- Rear panel where the works' gases and compressed air enter a machine. It comes off for service.
- Bay: 230 x 840 mm, panel flush with the cabinet. The datum is the bay's centre, seen from outside.
- Four bulkhead unions with M12 threads and 17 mm hexagons, all at x = -42.3: process gases at y = 35 and -65, nitrogen at -195, air at -305.
- Behind the two process gas unions, straight rigid 6 mm tubes arrive from flow controllers fixed inside the machine. Nitrogen and air go on in hoses.
- Allow for a tug of 50 N on the air hose outside.
- Four welded lugs with M5 threads at x = ±72, y = ±405. Their faces lie 1.5 mm behind the cabinet's face, and their roots cross to the rails 21.5 mm behind it.
- Yearly need: 40.

The two rigid gas tubes decide how this panel fits: their unions have to line up with tubes that can't move. All four holes therefore stand in one column on the tubes' axis, 42.3 mm left of the middle. They are 12.3 mm for the M12 threads.

The panel itself can shift. Its four fixing holes are 6.6 mm for M5 screws, so it moves 0.8 mm each way to meet the tubes before it is tightened, and the same play takes up the scatter of the welded lugs.

I make it of 1.5 mm DC01, laser cut, folded and powder coated. That thickness brings the face flush on the lugs. At 224 x 834 mm it has 3 mm gaps all round. The 20 mm flanges stiffen the long narrow sheet against a 50 N tug on the air hose and the pull of spanners, and they stop 1.5 mm short of the lugs' roots.

The part in build123d (millimetres):

```python
"""Inlet panel."""

import math
from collections import namedtuple
from itertools import product as every
from build123d import *

X, Y, Z, ORIGIN = Vector(1, 0, 0), Vector(0, 1, 0), Vector(0, 0, 1), (0, 0, 0)
CUT = Mode.SUBTRACT


def pair(half, about=0):
    """The two values that lie half to either side of about."""
    return (about - half, about + half)


def grid(xs, ys, zs):
    """Every point with one of these x, y and z."""
    return list(every(*(v if isinstance(v, (tuple, list)) else (v,) for v in (xs, ys, zs))))


CLEARANCE = {3: 3.4, 4: 4.5, 5: 5.5, 6: 6.6, 8: 9, 10: 11}
LENGTH, DEPTH, HEIGHT = 2120, 1180, 1750
TUBE = 40
SILL_Z, WAIST_Z, END_WAIST_Z, HEAD_Z = 105, 985, 925, HEIGHT - TUBE  # undersides of the rails
POST_X = (LENGTH - TUBE) / 2
INNER_Y = DEPTH / 2 - TUBE
UPPER_MULLIONS, LOWER_MULLIONS = (-510, 585), (-770, -120, 530)
SHEET, BEND_R, DOOR_DEPTH = 1.5, 1.5, 20
DOOR_GAP = 3
DOOR_SPLIT_X = 5  # between the chamber door and the control door
PIVOT_IN, PIVOT_DEPTH, BUSH_D = 15, 10, 8  # from the hinge edge and from the face
CATCH_IN = 42
STRIKE_W, STRIKE_H, STRIKE_DEPTH = 40, 18, 24  # the tab that a catch pulls on
PANEL_SCREW_IN = 40
PANEL_LUG_SCREW = 15
PULL_W, PULL_H, PULL_IN, PULL_RIM = 48, 112, 57, 4
Leaf = namedtuple("Leaf", "piece side across heights hinge")
UPPER, LOWER = (WAIST_Z + TUBE, HEAD_Z), (SILL_Z + TUBE, WAIST_Z)
END_UPPER, END_LOWER = (END_WAIST_Z + TUBE, HEAD_Z), (SILL_Z + TUBE, END_WAIST_Z)


def bays(mullions):
    posts = sorted((-POST_X, *mullions, POST_X))
    return [(a + TUBE / 2, b - TUBE / 2) for a, b in zip(posts, posts[1:])]


def halves(bay, split):
    return (bay[0], split + DOOR_GAP / 2), (split - DOOR_GAP / 2, bay[1])


FRONT_UPPER, FRONT_LOWER = bays(UPPER_MULLIONS), bays(LOWER_MULLIONS)
REAR_UPPER, REAR_LOWER = bays([-x for x in UPPER_MULLIONS]), bays([-x for x in LOWER_MULLIONS])
FRONT_PAIR, REAR_PAIR, END_PAIR = halves(FRONT_UPPER[1], DOOR_SPLIT_X), halves(REAR_UPPER[1], sum(REAR_UPPER[1]) / 2), halves(pair(INNER_Y), 0)
LEAVES = {
    "narrow panel": Leaf("Narrow panel", "front", FRONT_LOWER[0], LOWER, 0),
    "load door": Leaf("Load door", "front", FRONT_UPPER[0], UPPER, -1),
    "chamber door": Leaf("Chamber door", "front", FRONT_PAIR[0], UPPER, -1),
    "control door": Leaf("Control door", "front", FRONT_PAIR[1], UPPER, 1),
    "unload door": Leaf("Unload door", "front", FRONT_UPPER[2], UPPER, 1),
    "generator door": Leaf("Lower door", "front", FRONT_LOWER[1], LOWER, -1),
    "pump door": Leaf("Lower door", "front", FRONT_LOWER[2], LOWER, 1),
    "stop door": Leaf("Stop door", "front", FRONT_LOWER[3], LOWER, -1),
    "right front door": Leaf("End door", "right", END_PAIR[0], END_UPPER, -1),
    "right rear door": Leaf("End door", "right", END_PAIR[1], END_UPPER, 1),
    "front fan door": Leaf("Front fan door", "right", END_PAIR[0], END_LOWER, -1),
    "rear fan door": Leaf("Rear fan door", "right", END_PAIR[1], END_LOWER, 1),
    "left rear door": Leaf("End door", "left", END_PAIR[0], END_UPPER, -1),
    "left front door": Leaf("End door", "left", END_PAIR[1], END_UPPER, 1),
    "rear gas door": Leaf("Gas door", "left", END_PAIR[0], END_LOWER, -1),
    "front gas door": Leaf("Gas door", "left", END_PAIR[1], END_LOWER, 1),
    "unload panel": Leaf("Unload panel", "rear", REAR_UPPER[0], UPPER, 0),
    "right service door": Leaf("Service door", "rear", REAR_PAIR[0], UPPER, -1),
    "left service door": Leaf("Service door", "rear", REAR_PAIR[1], UPPER, 1),
    "load panel": Leaf("Load panel", "rear", REAR_UPPER[2], UPPER, 0),
    "mains panel": Leaf("Mains panel", "rear", REAR_LOWER[0], LOWER, 0),
    "exhaust panel": Leaf("Exhaust panel", "rear", REAR_LOWER[1], LOWER, 0),
    "vent panel": Leaf("Vent panel", "rear", REAR_LOWER[2], LOWER, 0),
    "inlet panel": Leaf("Inlet panel", "rear", REAR_LOWER[3], LOWER, 0),
}
GAS_WALL_X = -850
GAS_ZS = (600, 500)
NITROGEN_Z = 370
AIR_Z = 260
GAS_AXIS = 12.7


def facing(at=ORIGIN, z=Z, x=None):
    """The place at a point, with its z axis and, if it matters, its x axis."""
    return Plane(at, x_dir=x or (Y if abs(z.X) > 0.9 else X), z_dir=z).location


def plate(xs, ys, zs, r=0, mode=Mode.ADD):
    """A rectangle between these limits, with corners of radius r, extruded along z."""
    with BuildSketch(Plane.XY.offset(min(zs))) as outline:
        with Locations((sum(xs) / 2, sum(ys) / 2)):
            Rectangle(abs(xs[1] - xs[0]), abs(ys[1] - ys[0]))
        if r:
            fillet(outline.vertices(), r)
    extrude(outline.sketch, abs(zs[1] - zs[0]), dir=Z, mode=mode)


def sketch_of(corners, plane):
    """An outline of corners (u, v) or (u, v, radius)."""
    with BuildSketch(plane) as outline:
        Polygon(*[corner[:2] for corner in corners], align=None)
        for u, v, r in (corner for corner in corners if len(corner) == 3):
            fillet(outline.vertices().sort_by_distance((u, v, 0))[0], r)
    return outline.sketch


def prism(corners, along, limits, mode=Mode.ADD):
    """An outline, extruded along X (u, v = y, z), Y (x, z) or Z (x, y)."""
    plane = Plane.YZ if along == X else Plane.XZ if along == Y else Plane.XY
    extrude(sketch_of(corners, Plane(along * min(limits), plane.x_dir, plane.z_dir)), abs(limits[1] - limits[0]), dir=along, mode=mode)


def folded(path, t, along, limits, r=None):
    """Sheet of thickness t on the left of a path with square bends of inside radius r, or else t, extruded like a prism."""
    r = r or t
    points = [Vector(*p) for p in path]
    lefts = [Z.cross((b - a).normalized()) for a, b in zip(points, points[1:])]
    near, far = [path[0]], [tuple(points[0] + lefts[0] * t)[:2]]
    for point, before, after in zip(points[1:], lefts, lefts[1:]):
        turns_left = before.cross(after).Z > 0
        near.append((point.X, point.Y, r + t if turns_left else r))
        far.append((*tuple(point + (before + after) * t)[:2], r if turns_left else r + t))
    prism([*near, path[-1], tuple(points[-1] + lefts[-1] * t)[:2], *far[::-1]], along, limits)


def rod(d, length, starts=(ORIGIN,), way=Z, mode=Mode.ADD):
    with Locations(*[facing(start, way) for start in starts]):
        Cylinder(d / 2, length, align=(Align.CENTER, Align.CENTER, Align.MIN), mode=mode)


def drill(d, depth, mouths=(ORIGIN,), way=-Z):
    rod(d, depth, mouths, way, CUT)


def strike(flange, along, middle):
    """A tab folded in from the edge of a pan's flange, which lies that far from the pan's middle."""
    path = [(flange, -2 * (BEND_R + SHEET)), (flange, -STRIKE_DEPTH), (flange - math.copysign(STRIKE_H, flange), -STRIKE_DEPTH)]
    folded(path[::-1] if flange > 0 else path, SHEET, along, pair(STRIKE_W / 2, middle))


def on_lugs(leaf):
    """The rear panels are screwed from outside, to lugs on the rails."""
    return leaf.side == "rear" and not leaf.hinge


def leaf_size(leaf):
    return leaf.across[1] - leaf.across[0] - 2 * DOOR_GAP, leaf.heights[1] - leaf.heights[0] - 2 * DOOR_GAP


def on_leaf(name, across, height, z=0):
    """A point of the cabinet's side, from the middle of that leaf's face."""
    return (across - sum(LEAVES[name].across) / 2, height - sum(LEAVES[name].heights) / 2, z)


def fixing_xs(leaf):
    """Where a door's pivots or a panel's screws stand along its top and bottom edges."""
    half = leaf_size(leaf)[0] / 2
    return (leaf.hinge * (half - PIVOT_IN),) if leaf.hinge else pair(half - PANEL_SCREW_IN)


def lug_screws(leaf):
    return grid(fixing_xs(leaf), pair(leaf_size(leaf)[1] / 2 + DOOR_GAP - PANEL_LUG_SCREW), 0)


def from_free_edge(leaf, distance):
    return -leaf.hinge * (leaf_size(leaf)[0] / 2 - distance)


def pan(width, height, depth=DOOR_DEPTH):
    """A sheet with its face on z = 0 and four flanges folded back."""
    corner = BEND_R + SHEET
    folded([(width / 2, -depth), (width / 2, 0), (-width / 2, 0), (-width / 2, -depth)], SHEET, Y, pair(height / 2 - corner))
    folded([(height / 2, -depth), (height / 2, 0), (-height / 2, 0), (-height / 2, -depth)], SHEET, X, pair(width / 2 - corner))


def leaf_pan(name):
    """A leaf's pan, with the holes for its pivots and pull, or for its screws. A door that serves either hand has a strike at both ends."""
    leaf = LEAVES[name]
    width, height = leaf_size(leaf)
    pan(width, height)
    if on_lugs(leaf):
        drill(CLEARANCE[6], SHEET, lug_screws(leaf))  # a size up, for the scatter of the weldment
    else:
        drill(BUSH_D, height, grid(fixing_xs(leaf), height / 2, -PIVOT_DEPTH), -Y)
    if leaf.hinge:
        opening((PULL_W - 2 * PULL_RIM, PULL_H - 2 * PULL_RIM), (from_free_edge(leaf, PULL_IN), 0))
        for hand in sorted({other.hinge for other in LEAVES.values() if other.piece == leaf.piece}):
            strike(hand * leaf.hinge * height / 2, X, from_free_edge(leaf, CATCH_IN))


def opening(size, at=ORIGIN, r=2):
    plate(pair(size[0] / 2, at[0]), pair(size[1] / 2, at[1]), (-SHEET, 0), r, CUT)


with BuildPart() as panel:
    leaf_pan("inlet panel")
    drill(12.3, SHEET, [on_leaf("inlet panel", GAS_AXIS - GAS_WALL_X, z) for z in (*GAS_ZS, NITROGEN_Z, AIR_Z)])

result = panel.part
```
